Eleven of these blades in each server drive, 5.5 million a year, carry ground, precharge or the power-disable signal, up to 1.5 A, and must touch the backplane's springs before the other blades do. Taking y from the drive's connector end and z from the blade's sliding face, the tip lies at y 0.1 in a plastic groove 0.88 mm wide and 0.2 mm deep, which continues as a closed slot through a bar from y 4.6 to 6.9 and is loaded from behind. The circuit board starts at y 7.15 with its solder face at z 1.23, and the neighbouring blades stand at 1.27 mm pitch.

A sliding face and a solder joint at different heights make this a formed strip. It is stamped from 0.2 mm hard copper-iron C194, with gold over nickel.

The blade is 0.84 mm wide with a chamfered tip. Barbs add 0.07 mm a side and bite 0.05 mm into the slot walls; their slope leads in, and their step resists being pushed back out. Behind the bar the strip narrows to a 0.6 mm leg, which leaves shoulders to press on and 0.67 mm between neighbouring legs.

A 45° jog of 1.03 mm, with an inside radius of 0.4 mm, twice the strip's thickness, brings the leg up to the board. About 1.5 mm of flat foot remains for solder.

From tip to tail the resistance is about 2 mΩ, so 1.5 A makes only 1.5² × 0.002 = 0.0045 W, or 4.5 mW.

The part in OpenSCAD (millimetres):

```openscad
/*
Long contact.
*/

$fn = 96;

TIP_Y = -0.3;
ROOT_Y = 4.6;
BACK_Y = 6.9;
TONGUE_T = 1.23;
WIDE = 0.84;
STRIP = 0.2;
LONG_Y = 0.1;
BARB = 0.07;
BARB_L = 0.8;
LEG = 0.6;
JOG_Y = 7.8;
JOG_ANGLE = 45;
JOG_R = 0.4;
TAIL_Y = 10.6;
TIP_LEAD = 0.1;
JOG = TONGUE_T - STRIP;
eps = 0.01;

function arc(centre, r, from, to) =
    let (steps = ceil($fn * abs(to - from) / 360))
    [for (i = [0:steps])
        let (a = from + (to - from) * i / steps)
        centre + r * [cos(a), sin(a)]];

// Chamfered blade, barbs, shoulders to press it in by, and solder leg, from the tip along one edge and back along the other.
module contact_outline(width, tip) {
    half = width / 2;
    leg = LEG / 2;
    barb = (ROOT_Y + BACK_Y + BARB_L) / 2;
    edge = [
        [half - TIP_LEAD, tip], [half, tip + 2 * TIP_LEAD],
        [half, barb - BARB_L], [half + BARB, barb], [half, barb],
        [half, BACK_Y], [leg, BACK_Y], [leg, TAIL_Y]
    ];
    polygon(concat(
        edge,
        [for (i = [len(edge) - 1:-1:0]) [-edge[i][0], edge[i][1]]]
    ));
}

// Side view of the bent strip, y to the right and z up
module strip_profile(jog) {
    jog_end = JOG_Y + jog / tan(JOG_ANGLE);
    setback = (JOG_R + STRIP / 2) * tan(JOG_ANGLE / 2);

    // Centres of the bends
    bend_1 = [JOG_Y - setback, STRIP + JOG_R];
    bend_2 = [jog_end + setback, jog - JOG_R];

    polygon(concat(
        // Lower side
        [[TIP_Y, 0]],
        arc(bend_1, JOG_R + STRIP, -90, JOG_ANGLE - 90),
        arc(bend_2, JOG_R, 90 + JOG_ANGLE, 90),
        [[TAIL_Y + 1, jog]],
        // Upper side
        [[TAIL_Y + 1, jog + STRIP]],
        arc(bend_2, JOG_R + STRIP, 90, 90 + JOG_ANGLE),
        arc(bend_1, JOG_R, JOG_ANGLE - 90, -90),
        [[TIP_Y, STRIP]]
    ));
}

module long_contact() {
    intersection() {
        translate([0, 0, -eps])
            linear_extrude(height = JOG + STRIP + 2 * eps)
                contact_outline(WIDE, LONG_Y);
        rotate([90, 0, 90])
            linear_extrude(height = 2 * WIDE, center = true)
                strip_profile(JOG);
    }
}

long_contact();
```
